At the open tail of a drone, one part is clamped between the engine's nose and the generator behind it, and hangs both on four rubber mounts. All positions are from the propeller axis. The engine's spigot is 40 mm in diameter, the four M6 clamping screws stand on a 110 mm square, and the mounts take M6 at ±118 mm across and ±85 mm up and down. A power lead needs an 18 mm hole 40 mm below the axis, and a sensor lead 12 mm, 40 mm to one side. The skin opening is about 305 mm high in the middle, half of it above the axis, and narrows to 113 mm at 200 mm out, where it reaches 34 mm above the axis and 79 mm below. The unit weighs 12 kg with four more mounts in front, takes 40 N m of propeller torque and up to 750 N of thrust, rolls 1° and sags 0.8 mm per g, up to 3.2 g. Build 12 a year for a warm, oily place.

All connections lie in one plane, so a flat plate is enough: 6061-T6, 2.28 mm, laser-cut. If the rear mounts took all 40 N m, each would see 69 N at its 145 mm radius, which is little for this sheet. Thrust is the harder load, as it bends the plate. If the rear mounts took half of the 750 N, each would see 94 N, 70 mm from the nearest clamping screw. Over some 80 mm of width that makes about 95 MPa, a third of the sheet's yield strength of 276 MPa.

The outline matters more. It follows the skin opening and closes most of the tail, but must never touch. At the side tips, 206 mm out, 1° of roll moves the rim 3.6 mm, and 3.2 g adds 2.6 mm. The lower skin slopes at about 57° there, so some 3.4 mm of that acts across the gap. Further in, where the skin is flatter, it is up to 4.6 mm. I leave 6 mm to both skins, and the rest takes up scatter in the build.

The centre hole is 40.3 mm for the spigot, which centres the plate. The lead holes take grommets.

The part in CadQuery (millimetres):

```python
"""Tail plate. Is clamped between the engine's nose and the generator, and hangs the two on the rear isolators.

The origin lies on the floor, 575 below the propeller axis; x runs across, y up, and z forward from the generator's side.
"""

import math
import cadquery as cq

CHORD_Z = 545  # the wings' chord plane above the floor
ROOT_X = 700
TAIL_Y = 2880
ROOT_LE, ROOT_CHORD, LE_SWEEP, TE_SWEEP = 1125, 1105, 36.5, 26.7
WEDGE, STRAIGHT, NOSE_POWER, FOIL_PEAK, CAMBER = 0.1, 0.66, 2.2, 0.6, 0.11  # a section of 12 %, a wedge from 66 % of the chord on
REFLEX, REFLEX_X, REFLEX_BLEND = 7, 1450, 48  # behind the rear spar the wing turns up by this angle, from nothing at the root to all of it at this station, over this length
LINES = [  # x, leading edge, trailing edge, aerofoil above and below, hump above and below
    (0, -10, 3160, 178, 192, 174, 105),
    (100, 42, 3112, 170, 182, 160, 101),
    (200, 172, 2945, 150, 156, 126, 92),
    (275, 295, 2700, 131, 130, 90, 76),
    (350, 440, 2420, 113, 106, 47, 48),
    (425, 600, 2282, 99, 89, 17, 20),
    (500, 765, 2228, 87, 78, 4, 5),
    (575, 930, 2206, 78, 72, 0, 0),
    (650, 1068, 2210, 71, 69, 0, 0)]
WATERLINE = [(-20, 496), (200, 511), (600, 533), (1000, 544), (1100, CHORD_Z)]  # y and z of the parting between the skins
HUMP_LENGTH, HUMP_PEAK, HUMP_EDGE = 2100, 0.29, 0.003
UPPER, LOWER = 1, -1
REAR_SPAR = 0.67
TAIL_T = 2.28
TAIL_X = 206
TAIL_GAP = 6
THRUST_Z = 575
GENERATOR_EARS = 110
STATOR_LEADS = {"Tail grommet": (18, (0, -40)), "Encoder grommet": (12, (-40, 0))}  # hole and place: phases and encoder leave forward from under the stator's base
TAIL_MOUNT_XZ = [(x, THRUST_Z + z) for x in (-118, 118) for z in (-85, 85)]
NOSE_SPIGOT = (40, 5.5)
CLEAR = {3: 3.4, 4: 4.5, 5: 5.5, 6: 6.6, 8: 9, 10: 10.5}


def tan(degrees):
    return math.tan(math.radians(degrees))


def batten(rows, start=None, end=None):
    """A fair curve through (x, value) rows with the given end slopes; it runs on straight past the last row."""
    xs, ys = zip(*rows)
    steps = [b - a for a, b in zip(xs, xs[1:])]
    rates = [(b - a) / h for a, b, h in zip(ys, ys[1:], steps)]
    slopes = [rates[0] if start is None else start, *rates[1:], rates[-1] if end is None else end]
    for _ in range(40):
        for i in range(1, len(xs) - 1):
            a, b = steps[i - 1], steps[i]
            slopes[i] = (3 * (rates[i - 1] * b + rates[i] * a) - b * slopes[i - 1] - a * slopes[i + 1]) / (2 * (a + b))

    def value(x):
        if x >= xs[-1]:
            return ys[-1] + slopes[-1] * (x - xs[-1])
        i = max(sum(a <= x for a in xs) - 1, 0)
        t = (x - xs[i]) / steps[i]
        return (1 - t) ** 2 * ((1 + 2 * t) * ys[i] + t * steps[i] * slopes[i]) + t * t * ((3 - 2 * t) * ys[i + 1] + (t - 1) * steps[i] * slopes[i + 1])
    return value


ROOT_HEIGHT, TAPER = WEDGE * FOIL_PEAK * ROOT_CHORD, tan(TE_SWEEP) - tan(LE_SWEEP)
ROOT_LINE = (ROOT_X, ROOT_LE, ROOT_LE + ROOT_CHORD, ROOT_HEIGHT, ROOT_HEIGHT, 0, 0)
WING_SLOPES = (tan(LE_SWEEP), tan(TE_SWEEP), WEDGE * FOIL_PEAK * TAPER, WEDGE * FOIL_PEAK * TAPER, 0, 0)
BATTENS = [batten([(row[0], row[k + 1]) for row in (*LINES, ROOT_LINE)], 0, slope) for k, slope in enumerate(WING_SLOPES)]
waterline = batten(WATERLINE, None, 0)


def reflex(x, aft):
    """How far the wing has turned up, at a distance behind its rear spar."""
    grown, aft = min(max((abs(x) - ROOT_X) / (REFLEX_X - ROOT_X), 0), 1), max(aft, 0)
    return tan(REFLEX) * grown ** 3 * (10 - 15 * grown + 6 * grown ** 2) * (aft ** 2 / (2 * REFLEX_BLEND) if aft < REFLEX_BLEND else aft - REFLEX_BLEND / 2)


def mould(x, s, side):
    """The inside of the skin at station x and chord fraction s."""
    le, te, above, below, hump_above, hump_below = (line(abs(x)) for line in BATTENS)
    y, fore = le + s * (te - le), max(1 - s / STRAIGHT, 0)
    q = min(max(te - y, 0) / HUMP_LENGTH, 1)
    foil = (1 - s) * math.sqrt(1 - fore ** NOSE_POWER) / FOIL_PEAK
    hump = (math.sqrt(q + HUMP_EDGE) - math.sqrt(HUMP_EDGE)) * (1 - q) ** 2 / (HUMP_PEAK - math.sqrt(HUMP_EDGE) / 2)
    height = foil * above + hump * max(hump_above, 0) if side == UPPER else foil * below + hump * max(hump_below, 0)
    return cq.Vector(x, y, waterline(y) + CAMBER * (te - le) * s * fore ** 2 + reflex(x, (s - REAR_SPAR) * (te - le)) + side * height)


def fraction(x, y):
    le, te = BATTENS[0](abs(x)), BATTENS[1](abs(x))
    return (y - le) / (te - le)


def normal(x, s, side):
    step = 0.0002
    along = mould(x, min(s + step, 1), side) - mould(x, max(s - step, 0), side)
    return (mould(x + 1, s, side) - mould(x - 1, s, side)).cross(along).normalized() * side


def frame_edge(y, side, half, plate, gap):
    """Points of a cross frame's edge under the skin, in the frame's own plane (x, z): the upper runs to +x, the lower back."""
    points = []
    for k in range(-20, 21):
        x = side * half * math.sin(k * math.pi / 46) / math.sin(20 * math.pi / 46)
        n = normal(x, fraction(x, y), side)
        points.append((x, mould(x, fraction(x, y), side).z - (gap + abs(n.y) * plate / 2) / n.z))
    return points


def grid(a, b):
    return [(x, y) for x in (-a / 2, a / 2) for y in (-b / 2, b / 2)]


y = TAIL_Y - TAIL_T / 2
upper = frame_edge(y, UPPER, TAIL_X, TAIL_T, TAIL_GAP)
lower = frame_edge(y, LOWER, TAIL_X, TAIL_T, TAIL_GAP)
outline = (
    cq.Workplane("XY")
    .spline(upper, parameters=list(range(len(upper))))
    .lineTo(*lower[0])
    .spline(lower[1:], includeCurrent=True, parameters=list(range(len(lower))))
    .close()
)
plate = (
    outline
    .pushPoints([(0, THRUST_Z)])
    .circle(NOSE_SPIGOT[0] / 2 + 0.15)
    .pushPoints([(x, THRUST_Z + z) for x, z in grid(GENERATOR_EARS, GENERATOR_EARS)] + TAIL_MOUNT_XZ)
    .circle(CLEAR[6] / 2)
)
for hole, (x, z) in STATOR_LEADS.values():
    plate = plate.pushPoints([(x, THRUST_Z + z)]).circle(hole / 2)

result = plate.extrude(TAIL_T)
```
